A push rod links a robot's crank to the tail of its upper arm, so that both turn alike.

1. Pin axes: parallel, 945 mm apart.
2. Each end turns on a sealed double-row roller bearing, 40 × 68 × 38 mm, with an outer ring 37 mm wide. It must be held endwise and centred in the rod's width.
3. Each end runs in a fork. The narrower fork is 65 mm wide inside, and the bearing is centred in it to within 0.5 mm.
4. Load: 55 kN, push or pull, reversing with every move.
5. Surroundings: 0 to 50 °C, washed down.
6. 1,000 a year.

Push decides the shank, since a 945 mm strut can buckle. I cast it in ductile iron as a flat bar, 56 × 24 mm, with a middle rib that brings it to 40 mm over a width of 28. Sideways, its weaker way, it buckles at about 300 kN, more than five times the load. Direct stress is 55 kN / 1,700 mm² = 32 MPa.

Each eye is 108 mm across and 52 mm wide, which leaves about 6 mm to each fork wall at worst. Two slight flats, 104 mm apart, let a vise grip it. At the flats the wall is 18 mm, and a pull gives 55 kN / (2 × 18 × 52) = 29 MPa.

The bearing goes in from one side against a 7.5 mm shoulder, and a circlip keeps it in. The two stand 37 mm apart, to suit the outer ring; set to the bearing's full 38 mm, they would let that ring slide by 1 mm. This holds the ring, and in the middle, but for the 0.15 mm that the circlip can move in its groove. Both seats open to the same side, so they are bored in one set-up and their distance stays true.

The mould parts along the bar's middle, and the sand itself forms the holes in the eyes.

The part in build123d (millimetres):

```python
"""Parallel rod."""

import math
from collections import namedtuple
from functools import cache
from build123d import *

LOWER_ARM = 945
DRAFT, STOCK, LEAD_IN, GATE_ROOT = 1.5, 3, 0.8, 4
PITCH = {3: 0.5, 4: 0.7, 5: 0.8, 6: 1, 8: 1.25, 10: 1.5, 12: 1.75, 16: 2, 20: 2.5, 24: 3}
Bearing = namedtuple("Bearing", "d outer width")
ROD_BEARING = Bearing(40, 68, 38)
ROD_RING_W = 37  # the bearing's outer ring is narrower than its inner one
ROD_EYE_R = 54
ROD_EYE_W = 52
LINK_EYE_R = 47
CIRCLIPS = {62: (65, 2), 68: (71, 2.5), 90: (93.5, 3)}  # DIN 472: bore, groove diameter, ring thickness
Y = Vector(0, 1, 0)
Z = Vector(0, 0, 1)
ORIGIN = Vector(0, 0, 0)


def side(y):
    """The plane of the side view at y; it looks toward -y."""
    return Plane.XZ.offset(-y)


def at(point, way=Z, x=None):
    """The place of a piece whose z points along way."""
    return Plane(origin=point, x_dir=x, z_dir=way).location


def outline(*points):
    """A face through corners (u, v) or, rounded, (u, v, radius)."""
    if sum(a[0] * b[1] - a[1] * b[0] for a, b in zip(points, points[1:] + points[:1])) < 0:
        points = points[::-1]
    spots, runs = [Vector(p[0], p[1]) for p in points], []
    for k, (here, point) in enumerate(zip(spots, points)):
        if len(point) < 3:
            runs.append([here])
            continue
        back, on = (spots[k - 1] - here).normalized(), (spots[(k + 1) % len(spots)] - here).normalized()
        half = math.acos(back.dot(on)) / 2
        leg = point[2] / math.tan(half)
        runs.append([here + back * leg, here + (back + on).normalized() * point[2] * (1 / math.sin(half) - 1), here + on * leg])
    edges = [Edge.make_three_point_arc(*run) for run in runs if len(run) == 3]
    edges += [Edge.make_line(a[-1], b[0]) for a, b in zip(runs, runs[1:] + runs[:1]) if (a[-1] - b[0]).length > 1e-6]
    return Face(Wire(edges))


def oblong(u, v, length, width, radius, angle=0):
    return Pos(u, v) * Rot(0, 0, angle) * outline(*[(a * length / 2, b * width / 2, radius) for a, b in ((1, 1), (-1, 1), (-1, -1), (1, -1))])


def prism(face, plane, low, high, edge=0):
    """A straight extrusion between two heights over a plane, its rims rounded by edge."""
    with BuildPart() as part:
        with BuildSketch(plane.offset(low)):
            add(face)
        extrude(amount=high - low, dir=plane.z_dir)
        if edge:
            fillet(part.faces().filter_by(plane).edges(), edge)
    return part.part


def slab(face, plane, below, above, edge=0, draft=DRAFT):
    """A cast plate: it leans in to both sides of its parting plane, and its rims are rounded by edge."""
    with BuildPart() as part:
        for amount in (a for a in (above, -below) if a):
            with BuildSketch(plane):
                add(face)
            extrude(amount=amount, taper=draft)
        if edge:
            fillet([e for f in part.faces().filter_by(plane) if abs(plane.to_local_coords(f.center()).Z) > 0.1 for e in f.edges()], edge)
    return part.part


def turned(profile, centre=ORIGIN, way=Z):
    """The solid of a profile of (radius, height[, corner radius]) about an axis."""
    with BuildPart() as part:
        with BuildSketch(Plane.XZ):
            add(outline(*profile))
        revolve(axis=Axis.Z)
    return at(centre, way) * part.part


def rod(d, low, high, centre=ORIGIN, way=Z, bore=0):
    return turned([(bore / 2, low), (d / 2, low), (d / 2, high), (bore / 2, high)], centre, way)


def lean(height):
    return abs(height) * math.tan(math.radians(DRAFT + 0.5))


def barrel(x, z, y0, y1, r, parting=None, edge=5):
    """A cast boss along y, with draft from its parting."""
    mid = (y0 + y1) / 2 if parting is None else parting
    waist = [mid] * (y0 < mid < y1)
    outside = [(r - lean(y0 - mid), y0, edge), *[(r, y) for y in waist], (r - lean(y1 - mid), y1, edge)]
    return turned([*outside, (0, y1), (0, y0)], (x, 0, z), Y)


def cut(*solids):
    add(list(solids), mode=Mode.SUBTRACT)


def blend(part, solids, radius, mode=Mode.ADD):
    """Adds solids to a casting, or cuts them from it, and rounds the seams."""
    add(solids, mode=mode)
    fillet(part.edges(Select.NEW).sort_by(Axis(ORIGIN, (1, 2, 3))), radius)


Facing = namedtuple("Facing", "name points out d inner rise", defaults=(0, STOCK + 2))
Strip = namedtuple("Strip", "name points out d rise", defaults=(STOCK + 2,))
Flank = namedtuple("Flank", "name points out d depth")  # a wall from one point to the other; the waste, d wide, lies on its left
Bore = namedtuple("Bore", "name points out d depth cored lead", defaults=(0, LEAD_IN))
Groove = namedtuple("Groove", "name points out d depth width bore")
Drilled = namedtuple("Drilled", "name points out d depth")
Sunk = namedtuple("Sunk", "name points out d depth")
Reamed = namedtuple("Reamed", "name points out d depth")
Tapped = namedtuple("Tapped", "name points out d depth pitch", defaults=(0,))
Gate = namedtuple("Gate", "point out d")  # what stays of a casting's runner, on the parting


def gate_stub(gate):
    return rod(gate.d, -GATE_ROOT, 0, gate.point, gate.out)


def pitch_of(hole):
    return hole.pitch or PITCH[hole.d]


def pilot_of(hole):
    """Diameter and full depth of the drill that goes before a tap or reamer."""
    if isinstance(hole, Reamed):
        return hole.d - 0.15, hole.depth + 2
    if isinstance(hole, Tapped):
        return round(hole.d - pitch_of(hole) + 0.001, 1), hole.depth + 2.5 * pitch_of(hole)
    return hole.d, hole.depth


def point_of(d):
    """Length of a 140 degree drill point; drills over 25 are flat."""
    return d / 2 * math.tan(math.radians(20)) * (d <= 25)


def removed_by(f):
    r = f.d / 2
    if isinstance(f, Strip):
        a, b = map(Vector, f.points)
        return [prism(oblong(0, 0, (b - a).length + f.d, f.d, r), Plane((a + b) / 2, x_dir=b - a, z_dir=f.out), 0, f.rise)]
    if isinstance(f, Flank):
        a, b = map(Vector, f.points)
        return [prism(outline((0, 0), ((b - a).length, 0), ((b - a).length, f.d), (0, f.d)), Plane(a, x_dir=b - a, z_dir=f.out), -f.depth, 0)]
    if isinstance(f, Facing):
        profile = [(f.inner / 2, 0), (r, 0), (r, f.rise), (f.inner / 2, f.rise)]
    elif isinstance(f, Groove):
        profile = [(0, -f.depth), (r, -f.depth), (r, f.width - f.depth), (0, f.width - f.depth)]
    elif isinstance(f, Bore) and f.lead:
        profile = [(0, 0), (r + f.lead, 0), (r, -f.lead), (r, -f.depth), (0, -f.depth)]
    elif isinstance(f, (Bore, Sunk)):
        profile = [(0, 0), (r, 0), (r, -f.depth), (0, -f.depth)]
    else:
        d, depth = pilot_of(f)
        d = f.d if isinstance(f, Reamed) else d
        profile = [(0, 0), (r, 0), *[(r, -f.depth), (d / 2, -f.depth)] * (d < f.d), (d / 2, -depth), (0, -depth - point_of(d))]
    tool = turned(profile)
    return [at(p, f.out) * tool for p in f.points]


def machine(features):
    for kinds in ((Facing, Strip), (Bore, Groove, Sunk, Flank), (Drilled, Reamed, Tapped)):
        if tools := [tool for feature in features if isinstance(feature, kinds) for tool in removed_by(feature)]:
            cut(*tools)


ROD_GATE, LINK_GATE = (Gate(Z * (-r - 0.5), -Z, 20) for r in (ROD_EYE_R, LINK_EYE_R))


def eye_cuts(z, way, r, width, bearing, shoulder):
    """An eye that takes its bearing from one side, against a shoulder so far from the other, behind a circlip."""
    face, depth = Z * z + way * (width / 2), width - shoulder
    groove, clip = CIRCLIPS[bearing.outer]
    return [Facing("eye face", [face], way, 2 * r + 4, 30), Facing("eye back", [face - way * width], -way, 2 * r + 4, 30),
            Bore("bearing seat", [face], way, bearing.outer, depth, bearing.outer - 18),
            Bore("shoulder", [face - way * depth], way, bearing.outer - 8, shoulder + 0.5, bearing.outer - 18, 0),
            Groove("circlip groove", [face], way, groove, depth - bearing.width, clip + 0.15, bearing.outer)]


def shank(length, half, flare, cranked=0):
    """The outline of a bar that widens into both eyes."""
    if cranked:
        rear = [(-flare, 0, 12), (-cranked - half, 165, 320), (-cranked - half, length - 165, 320), (-flare, length, 12)]
        front = [(flare, 0, 12), (half - cranked, 175, 280), (half - cranked, length - 175, 280), (flare, length, 12)]
        return outline(*front, *rear[::-1])
    edge = [(flare, 0, 12), (half, 100, 200), (half, length - 100, 200), (flare, length, 12)]
    return outline(*edge, *[(-u, v, r) for u, v, r in edge[::-1]])


@cache
def parallel_rod_casting():
    with BuildPart() as part:
        add(slab(shank(LOWER_ARM, 28, 34), side(0), 12, 12, 7))
        blend(part, slab(oblong(0, LOWER_ARM / 2, 28, LOWER_ARM - 20, 12), side(0), 20, 20, 4), 3)
        half = ROD_EYE_W / 2 + STOCK
        blend(part, [eye(z, half, ROD_EYE_R) for z in (0, LOWER_ARM)], 3)
        cut(*[eye_hole(0, z, half, ROD_BEARING.outer - 16) for z in (0, LOWER_ARM)])
    return part.part


def eye(z, half, r):
    """A round eye with two slight flats for the vise"""
    return barrel(0, z, -half, half, r, edge=2) & slab(oblong(0, z, 2 * r - 4, 3 * r, 1), side(0), 2 * half, 2 * half, draft=1.1)


def eye_hole(x, z, half, d, parting=0):
    """A hole that the mould's own sand forms from both sides."""
    return turned([(0, -half - 1), (d / 2 + lean(half), -half - 1), (d / 2, 0), (d / 2 + lean(half), half + 1), (0, half + 1)], (x, parting, z), Y)


PARALLEL_ROD_CUTS = [c for z in (0, LOWER_ARM) for c in eye_cuts(z, Y, ROD_EYE_R, ROD_EYE_W, ROD_BEARING._replace(width=ROD_RING_W), (ROD_EYE_W - ROD_RING_W) / 2)]

with BuildPart() as part:
    add(parallel_rod_casting())
    add(gate_stub(ROD_GATE))
    machine(PARALLEL_ROD_CUTS)

result = part.part
```
